A tendon bends each finger of a robotic hand by pulling over a free-running pulley at the knuckle. Design that pulley.
- It turns on a hardened steel pin of 2.96 mm diameter.
- It sits in a slot 2.5 mm wide, whose floor is 7.4 mm from the pin's axis.
- The tendon is nylon-coated steel cable, 0.6 mm thick. Its centre must run 6 mm from the axis.
- The tendon makes one whole turn and leaves beside where it came on. It must not climb over itself or drop into the slot.
- Worst pull 110 N, with the tendon's two ends 65° out of line: 118 N on the pin.
- Slow swinging motion, dry, indoors: the knuckle bends through 90°, and the 21.2 mm of tendon that close the finger turn the pulley about 200° in its slot.
- 50 a year.

The tendon lies side by side with itself for part of its turn, so the groove must take two widths: 2 × 0.6 = 1.2 mm, and I cut 1.3 mm. Its floor is at 5.65 mm radius, which puts the cable's centre within 0.05 mm of the 6 mm asked. The rims stand at 6.6 mm, above the cable's outside at 6.3 mm and 0.8 mm short of the slot's floor.

At 2.3 mm wide the pulley has 0.2 mm of play in its slot, too little for the cable to fall into. That leaves rims 0.5 mm thick.

It's turned from 7075-T6, with the 3.1 mm bore reamed in the same chucking so that groove and bore run true. The chamfer at the bore's mouth leaves 2.0 mm of its length to bear on the pin, so it sees about 118 / (3 × 2.0) = 20 MPa. Hard anodising gives it a wearing surface on the steel pin, without a separate bush.

The part in build123d (millimetres):

```python
"""Knuckle pulley."""

from build123d import *

PULLEY_W = 2.3
GROOVE_W = 1.3
PULLEY_RIM = 0.6
PULLEY_BORE = 3.1
PULLEY_R = (6, 4.5, 3)  # to the tendon's centre: 13.5 in all, so 21.2 mm of tendon close a digit
TENDON_D = 0.6
UP = (Align.CENTER, Align.CENTER, Align.MIN)
LEAD_IN = 0.3


def outline(points, plane=Plane.XY):
    """A polygon of (u, v) corners; a third number rounds that corner."""
    with BuildSketch(plane) as sketch:
        Polygon(*[p[:2] for p in points], align=None)
        for p in points:
            if len(p) > 2:
                fillet(sketch.vertices().sort_by_distance((*p[:2], 0))[0], p[2])
    return sketch.sketch


def turned(profile):
    """The half section (radius, z) of a round piece."""
    return outline(profile, Plane.XZ)


def lead_in(at, along, d):
    """The chamfer at a hole's mouth."""
    with Locations(Plane(origin=at, z_dir=along)):
        Cone(d / 2 + LEAD_IN, d / 2, LEAD_IN, align=UP, mode=Mode.SUBTRACT)


r = PULLEY_R[0]

with BuildPart() as part:
    Cylinder(r + PULLEY_RIM, PULLEY_W)
    groove = [(r - TENDON_D / 2 - 0.05, -GROOVE_W / 2), (r + 1, -GROOVE_W / 2), (r + 1, GROOVE_W / 2), (r - TENDON_D / 2 - 0.05, GROOVE_W / 2)]
    revolve(turned(groove), Axis.Z, mode=Mode.SUBTRACT)  # wide enough for one whole turn of the tendon
    Hole(PULLEY_BORE / 2)
    lead_in((0, 0, PULLEY_W / 2), (0, 0, -1), PULLEY_BORE)

result = part.part
```
